- Closes the outside of a pool robot's front wheel and keeps wheel and tyre on the axle.
- All positions run outward from the axle's end face. The axle is 7.95 mm across, with two flats 6 mm apart that run to its end and a 0.5 mm chamfer there. It has an M4 thread, for a screw with a locking patch.
- Wheel hub, 13 mm across, ends at -0.2. Rim ends at 3.7, with the tyre's seat at radius 41. Tyre ends at 3.9, with an outer radius of 43.7 there.
- The wheel needs a little end play but must not work loose.
- Side force when the robot turns on the spot: 40 N.
- Nothing may stand more than 9 mm outside the axle's end, where walls brush past.
- Sun and chlorinated water. Seen by the buyer.
- Two per machine, 100,000 a year.

If the screw clamped the whole length of the wheel's hub, the plastic would creep and the joint would loosen. So the cap's boss seats on the steel end of the axle, and only its own 2 mm floor is clamped. That floor creeps too, so the screw must have its locking patch, which keeps it from backing out when the clamping force fades. The hub ends 0.2 mm short. The wheel's free end play is 0.1 mm, for then its tyre meets the disc; the soft tyre gives for the other 0.1 mm, until the hub meets the boss. The boss is 14.4 mm across, wide enough to overlap the 13 mm hub and take the 40 N.

From the boss a flat disc spreads to 84 mm diameter, a millimetre past the tyre's seat, so the tyre can't walk off. It sits 0.1 mm from the tyre's end. The disc is 2.5 mm thick and its outer face is 6.5 mm from the axle's end, inside the 9 mm allowed.

A 10 mm recess sinks the M4 head below the face, so nothing catches on a wall. The edge is bevelled, and a shallow ring decorates the face. I mould it in black ASA for the sun.

CAD program (FreeCAD, mm):

```python
"""Wheel cap. z runs outward along the axle, whose end face lies at z = 176.5 (FRONT_HUB_END)."""

import FreeCAD as App
import Part
from FreeCAD import Vector

FRONT_CAP_X = 180.5
FRONT_HUB_END = 176.5


def turned(profile):
    """A (radius, height) profile, revolved about z."""
    points = [Vector(r, 0, z) for r, z in profile]
    face = Part.Face(Part.makePolygon(points + points[:1]))
    return face.revolve(Vector(0, 0, 0), Vector(0, 0, 1), 360)


x, seat = FRONT_CAP_X, FRONT_HUB_END
cap = turned([(2.2, seat), (7.2, seat), (7.3, x), (42, x), (42, x + 1), (40.5, x + 2.3), (17, x + 2.5), (16.5, x + 1.9), (15.5, x + 1.9), (15, x + 2.5), (5.1, x + 2.5), (5, seat + 2), (2.2, seat + 2)])

result = cap
Part.show(result)
```
